This piece joins a drone's folding arm to its frame and carries the latch. Measure u outward and w up from the arm tube's axis, with u 0 at the pivot.

- Pivot: 5.95 mm sleeve across at w −15.5, between cheeks 32 mm apart. A squeezed rubber washer fills 1.15 mm each side.
- Tube: 25 mm outside, inner end at u 10, upright 3.2 mm hole at u 22. Three wires leave it inward.
- Open, the arm rests on a 4 mm cross pin at u −11.5, w 8. Folded 85 degrees down, it rests on a plate edge between (5, −21.5) and (7, −21.8).
- Latch: 10 mm wide, on a 3 x 24 mm pin at u −18, w 20. Its thumb end, at u −4, w 22.5, swings down 20 degrees. Its 3.5 mm spring stands at u −7, from w 12.

Thrust is 20 N up at u 223. Outdoors, 160 a year.

The thrust makes 20 N × 223 mm = 4.5 N m about the pivot, and the stop pin, 23.5 mm above it, takes 190 N. I give the pin a groove 0.5 mm deep across the full 29.7 mm width, so the plastic sees only about 2.4 MPa.

That load suits printed ASA, which also stands sunlight. It prints standing on its collar, so the tube's seat and both thrust faces are upright and come out true. The pivot hole is reamed afterwards.

The tube slides into a seat with 0.2 mm of play. From u 30 outward the seat narrows to 25 mm, and a slit collar with two M2.5 screws grips it there. An M3 bolt through the tube stops it turning or pulling out.

A 19 x 13 mm passage lets the wires through. A fork 24 mm wide holds the latch pin at both ends, and the floor under the thumb end stops the latch at 20 degrees. A flat underneath meets the plate's edge when folded.

CAD program (CadQuery, mm):

```python
"""Arm root."""

import math
import cadquery as cq

CLEAR = {2: 2.4, 2.5: 2.9, 3: 3.4, 4: 4.5}
NUT = {2.5: (5, 2), 3: (5.5, 2.4), 4: (7, 3.2)}  # across flats, height
DOWEL_M6 = 0.008
PLATE = 2
LOWER_Z = 289
FLOOR_Z = LOWER_Z + PLATE
FOLD_STOP_R = 119
DIHEDRAL, FOLD = 5, 85
HINGE_R, HINGE_Z, HINGE_DROP = 124, 297, 15.5
PIVOT_HOLE = 6
PIN_D = 4
TUBE_D = 25
TUBE_U = 10
ROOT_HALF, ROOT_BACK, ROOT_TOP, ROOT_BOTTOM = 14.85, -10, 21, -21.5
ROOT_FLARE, ROOT_END, ROOT_COLLAR = (4, 28), 43, 29
ROOT_RIB_PITCH, ROOT_GROOVE, ROOT_CROSS_RIB = 5.5, 3.7, (3, 5)
TUBE_PLAY, ROOT_GRIP_U = 0.2, 30  # the tube slides into the closed part of its seat, and is gripped from here out
ROOT_BOLT_U, ROOT_EAR, BOLT_SEAT = 22, (36, 16), 15
WIRE_WAY, WIRE_WAY_W = (19, 13, 5), -1.5
EAR_R = 3.6
EAR_H = 4
EAR_NUT = 2.8
SLIT = 0.6
STOP_SEAT = 0.5  # the stop pin lies this deep in a groove of the root
STOP_PIN = (ROOT_BACK - PIN_D / 2 + STOP_SEAT, 8)
LATCH_AT, LATCH_W, LATCH_SWING, LATCH_PIN_D, LATCH_FORK = (-18, 20), 10, 20, 3, 24
LATCH_TIP = -4
LATCH_UNDER = 22.5
SPRING_U = -7
SPRING_SEAT = 12
SPRING_D = 3.5


def rod(start, d, length):
    """An upright cylinder."""
    return cq.Workplane("XY", origin=start).circle(d / 2).extrude(length)


def turned(profile):
    """A solid of revolution about x from (radius, x) corners."""
    return cq.Workplane("XY").polyline([(x, r) for r, x in profile]).close().revolve(360, (0, 0, 0), (1, 0, 0))


def lead_in(start, way, d, size):
    """The chamfer at the mouth of a hole."""
    return cq.Solid.makeCone(d / 2 + size, d / 2, size, cq.Vector(*start), cq.Vector(*way))


def nut_pocket(x, y, z, d, depth):
    """Holds a nut against turning; the way to it, from below, is round."""
    flats, height = NUT[d]
    pocket = cq.Workplane("XY", origin=(x, y, z)).polygon(6, 2 * (flats + 0.2) / math.sqrt(3)).extrude(-height)
    return pocket.union(rod((x, y, z - height), flats * 1.16 + 0.4, -depth))


def clamp_ear(x, y, heights):
    """A lug beside a tube for a pinch screw along z."""
    return (
        cq.Workplane("XY", origin=(x, y * 0.9, heights[0]))
        .slot2D(abs(y) * 0.2 + 2 * EAR_R, 2 * EAR_R, 90)
        .extrude(heights[1] - heights[0])
    )


def folded(r, z):
    """The point of the arm that lies at this radius and height when it is folded."""
    c, s = math.cos(math.radians(DIHEDRAL - FOLD)), math.sin(math.radians(DIHEDRAL - FOLD))
    return (r - HINGE_R) * c + (z - HINGE_Z) * s, (z - HINGE_Z) * c - (r - HINGE_R) * s - HINGE_DROP


pivot, boss, (latch_u, latch_w) = (0, -HINGE_DROP), -HINGE_DROP - ROOT_BOTTOM, LATCH_AT
(start, end), r = ROOT_FLARE, ROOT_COLLAR / 2
thumb = latch_u - LATCH_TIP, latch_w - LATCH_UNDER
floor = latch_w + thumb[0] * math.sin(math.radians(LATCH_SWING)) - thumb[1] * math.cos(math.radians(LATCH_SWING))
land = [folded(FOLD_STOP_R, z) for z in (LOWER_Z - 1, FLOOR_Z + 1)]  # folded, it lies flat on the lower plate's edge

part = (
    cq.Workplane("XZ")
    .moveTo(0, ROOT_BOTTOM)
    .threePointArc((-boss * 0.6, pivot[1] - boss * 0.8), (-boss * 0.8, pivot[1] - boss * 0.6))
    .polyline(
        [
            (ROOT_BACK, -10),
            (ROOT_BACK, ROOT_TOP),
            (start, ROOT_TOP),
            (end, r + 0.3),
            (ROOT_END, r + 0.3),
            (ROOT_END, -r - 0.3),
            (end, -r - 0.3),
            *land,
        ],
        includeCurrent=True,
    )
    .close()
    .extrude(ROOT_HALF, both=True)
)
part = part.intersect(
    turned([(0, ROOT_BACK - 1), (27, ROOT_BACK - 1), (27, start), (r, end + 2), (r, ROOT_END), (0, ROOT_END)])
)

# Grooves between the ribs, above and below
for k in (-2, -1, 0, 1, 2):
    run_out = end - 1 - 1.5 * k * k
    low = 14.2 - 0.8 * k * k
    part = part.cut(
        cq.Workplane("XZ", origin=(0, k * ROOT_RIB_PITCH, 0))
        .polyline([(-1, 30), (-1, 17.5), (ROOT_CROSS_RIB[0], 17.5), (ROOT_CROSS_RIB[0], 30)]).close()
        .polyline([(ROOT_CROSS_RIB[1], 30), (ROOT_CROSS_RIB[1], 17.5), (run_out, low), (run_out, 30)]).close()
        .polyline([(10.5, -30), (10.5, -17), (run_out, -low), (run_out, -30)]).close()
        .extrude(ROOT_GROOVE / 2, both=True)
    )

part = part.union(cq.Workplane("YZ", origin=(ROOT_END - 2, 0, 0)).circle((ROOT_COLLAR + 1.5) / 2).extrude(2))
part = part.union(rod((ROOT_BOLT_U, 0, -17.5), 8.4, 33.5))
for way in (-1, 1):
    part = part.union(clamp_ear(ROOT_EAR[0], way * ROOT_EAR[1], (-EAR_H - 1, EAR_H)))

# The fork that carries the latch
fork = (
    cq.Sketch()
    .polygon(
        [
            (latch_u - 4.5, latch_w - 4),
            (ROOT_BACK + 1, 12),
            (ROOT_BACK + 1, ROOT_TOP),
            (latch_u + 2, latch_w + 4),
            (latch_u - 4.5, latch_w + 4),
            (latch_u - 4.5, latch_w - 4),
        ]
    )
    .vertices()
    .fillet(1.5)
)
part = part.union(cq.Workplane("XZ").placeSketch(fork).extrude(LATCH_FORK / 2, both=True))
part = part.cut(
    cq.Workplane("XZ")
    .polyline([(-30, 5), (ROOT_BACK, 5), (ROOT_BACK, floor), (LATCH_TIP + 1.5, floor), (LATCH_TIP + 1.5, 30), (-30, 30)])
    .close()
    .extrude(LATCH_W / 2 + 0.3, both=True)
)
part = part.cut(rod((SPRING_U, 0, SPRING_SEAT), SPRING_D + 0.6, 20))
for (x, z), d in ((LATCH_AT, LATCH_PIN_D), (STOP_PIN, PIN_D + DOWEL_M6), (pivot, PIVOT_HOLE)):
    part = part.cut(cq.Workplane("XZ", origin=(x, 20, z)).circle(d / 2).extrude(40))
for side in (-1, 1):
    part = part.cut(lead_in((0, side * ROOT_HALF, pivot[1]), (0, -side, 0), PIVOT_HOLE, 0.5))
    part = part.cut(lead_in((latch_u, side * LATCH_FORK / 2, latch_w), (0, -side, 0), LATCH_PIN_D, 0.5))

# Tube seat with its lead-in, wire way and pinch slit
loose, tight = (TUBE_D + TUBE_PLAY) / 2, TUBE_D / 2
seat = [
    (0, TUBE_U),
    (loose, TUBE_U),
    (loose, ROOT_GRIP_U - 1),
    (tight, ROOT_GRIP_U),
    (tight, ROOT_END - 0.6),
    (tight + 0.6, ROOT_END),
    (0, ROOT_END),
]
part = part.cut(turned(seat))
part = part.cut(
    cq.Workplane("YZ", origin=(ROOT_BACK, 0, WIRE_WAY_W))
    .rect(WIRE_WAY[0], WIRE_WAY[1])
    .extrude(TUBE_U - ROOT_BACK)
    .edges("|X")
    .fillet(WIRE_WAY[2])
)
part = part.cut(
    cq.Workplane("XY", origin=(ROOT_FLARE[1] - 2, 0, 0)).box(30, 50, SLIT, centered=(False, True, True))
)
part = part.cut(rod((ROOT_BOLT_U, 0, -30), CLEAR[3], 60))
part = part.cut(rod((ROOT_BOLT_U, 0, BOLT_SEAT), 6.4, 10))
part = part.cut(nut_pocket(ROOT_BOLT_U, 0, -BOLT_SEAT, 3, 10))
for way in (-1, 1):
    x, y = ROOT_EAR[0], way * ROOT_EAR[1]
    part = part.cut(rod((x, y, -20), CLEAR[2.5], 40))
    part = part.cut(rod((x, y, EAR_H), 5.2, 20))
    part = part.cut(nut_pocket(x, y, -EAR_NUT, 2.5, 20))

result = part
```
